This panel closes the left side of a cabinet's base and carries the mains entry. The opening is 980 mm wide and 596 mm high. Measure from its lower edge and centre line, seen from outside.

- Frame rails lie 25 mm behind the outer face, with M6 threads 449 mm to either side, at heights of 25 and 545 mm. A spacer tube of 8 mm bore is welded behind each screw.
- Main switch: 300 mm right, 475 mm up. A 6 mm shaft passes through, with four M4 screws on a 36 mm square.
- Mains inlet: 300 mm right, 175 mm up. Its body is 24 x 32 mm, with two M3 screws 42 mm apart, one above the other.
- Earth: 100 mm right, 500 mm up, an M6 stud is welded to the panel's back for its earth wire.

Plugging and unplugging pull with up to 100 N. Service staff take the panel off from outside. Twenty a year.

With 20 a year I laser-cut it from 1.5 mm DC01 and fold it, which needs no tooling of its own. At 978 x 594 mm it leaves 1 mm at either side and 2 mm above. Flanges 25 mm deep on all four edges reach back to the rails and stiffen the large flat face against the pull of the plug. Their corners are relieved so that they fold freely.

Four 8 mm holes match the spacers' bore and let the M6 screws float 1 mm each way, for a welded frame. The screws clamp through the spacers, so they don't dish the sheet.

The switch gets a 12 mm hole for its shaft and four of 4.5 mm. The inlet gets an opening of 24.6 x 32.6 mm and two 3.4 mm holes. Powder coating follows once the spacers and the earth stud are welded on; neither is drawn here. The stud is masked, flange and thread, so that the earth wire's lug meets bare metal: a fault at the switch or inlet could otherwise make the panel live.

CAD program (FreeCAD, mm):

```python
"""Supply panel.

The origin is the middle of its outer face, 297 mm above the opening's lower edge; x runs to the right seen from outside, y inward, z up.
The heights among the sizes count from the floor, 125 mm below that edge.
"""

import math
import FreeCAD as App
import Part
from FreeCAD import Vector


class Field:
    """A rectangle on a wall, seen from outside: x from the wall's middle, z from the floor."""

    def __init__(self, x0, x1, z0, z1):
        self.x0, self.x1, self.z0, self.z1 = x0, x1, z0, z1
        self.w = x1 - x0
        self.h = z1 - z0
        self.x = (x0 + x1) / 2
        self.z = (z0 + z1) / 2

    def at(self, x, z, y=0):
        return Vector(x - self.x, y, z - self.z)


def row(count, pitch):
    return [(k - (count - 1) / 2) * pitch for k in range(count)]


def grid(a, b):
    return [(x, y) for x in row(2, a) for y in row(2, b)]


CLEAR = {3: 3.4, 4: 4.5, 5: 5.5, 6: 6.6, 8: 9, 10: 11}
DEPTH = 1200
BASE_Z = 125
WAIST_Z = 720
CORNER = 110
SHEET = 1.5
PAN = 25
SEAM = 1
SIDE_X = DEPTH / 2 - CORNER
LOW = (BASE_Z, WAIST_Z - SEAM)
SIDE_BASE_PANEL = Field(SEAM - SIDE_X, SIDE_X - SEAM, *LOW)
SPACER_BORE = 8
SPACER_IN = 40
TUBE = 50
DECK_T = 15
PAD_T = 10
FRAME_TOP = WAIST_Z - DECK_T - PAD_T
TUBE_Z = (BASE_Z + TUBE / 2, FRAME_TOP - TUBE / 2)
MAINS_X, ISOLATOR_Z, INLET_Z = 300, 600, 300  # on the left side of the base, near its front
ISOLATOR_SCREWS = 36
ISOLATOR_HOLE = 12
INLET_BODY, INLET_SCREW_Z = (24, 32, 22), row(2, 42)  # IEC 60320 C20
X, Y, Z = Vector(1, 0, 0), Vector(0, 1, 0), Vector(0, 0, 1)


def holes(points, normal, d, depth):
    """Holes into the face that looks along normal."""
    return [Part.makeCylinder(d / 2, depth, p, normal * -1) for p in points]


def strip(w, depth, t, across, start):
    """Face: the U section of a bent sheet, w wide, with flanges toward +y and inside radii of one thickness."""
    def p(a, y):
        return start + across * a + Y * y

    def line(a, b):
        return Part.LineSegment(p(*a), p(*b)).toShape()

    def bend(side, r):
        k = r * math.sqrt(0.5)
        return Part.Arc(p(side * (c + r), 2 * t), p(side * (c + k), 2 * t - k), p(side * c, 2 * t - r)).toShape()

    e = w / 2
    c = e - 2 * t  # middle of the bends
    return Part.Face(Part.Wire([
        line((-e, depth), (-e, 2 * t)),
        bend(-1, 2 * t),
        line((-c, 0), (c, 0)),
        bend(1, 2 * t),
        line((e, 2 * t), (e, depth)),
        line((e, depth), (e - t, depth)),
        line((e - t, depth), (e - t, 2 * t)),
        bend(1, t),
        line((c, t), (-c, t)),
        bend(-1, t),
        line((t - e, 2 * t), (t - e, depth)),
        line((t - e, depth), (-e, depth)),
    ]))


def pan(w, h, t, depth):
    """A sheet in the XZ plane with flanges of this depth toward +y, and relieved corners."""
    relief = 2 * t + 1
    za, xa = relief - h / 2, relief - w / 2
    across = strip(w, depth, t, X, Z * za).extrude(Z * (h - 2 * relief))
    upright = strip(h, depth, t, Z, X * xa).extrude(X * (w - 2 * relief))
    return across.fuse(upright).removeSplitter()


def openings(w, h, r, points, depth=SHEET):
    """Round-cornered openings through a sheet that lies in the XZ plane."""
    cutters = []
    for p in points:
        box = Part.makeBox(w, depth, h, p - Vector(w / 2, 0, h / 2))
        cutters.append(box.makeFillet(r, [e for e in box.Edges if e.BoundBox.YLength > depth / 2]))
    return cutters


def spacers(field):
    return [(x, z) for x in (field.x0 + SPACER_IN, field.x1 - SPACER_IN) for z in TUBE_Z]


def service_panel(field):
    """A pan that is screwed on from outside, through its welded spacers."""
    sheet = pan(field.w, field.h, SHEET, PAN)
    return sheet.cut(holes([field.at(x, z) for x, z in spacers(field)], -Y, SPACER_BORE, SHEET))


def at(x, z):
    return SIDE_BASE_PANEL.at(MAINS_X + x, z)


panel = service_panel(SIDE_BASE_PANEL)
cuts = holes([at(0, ISOLATOR_Z)], -Y, ISOLATOR_HOLE, SHEET)
cuts += holes([at(x, ISOLATOR_Z + z) for x, z in grid(ISOLATOR_SCREWS, ISOLATOR_SCREWS)], -Y, CLEAR[4], SHEET)
cuts += openings(INLET_BODY[0] + 0.6, INLET_BODY[1] + 0.6, 2, [at(0, INLET_Z)])
cuts += holes([at(0, INLET_Z + z) for z in INLET_SCREW_Z], -Y, CLEAR[3], SHEET)

result = panel.cut(cuts).removeSplitter()
Part.show(result)
```
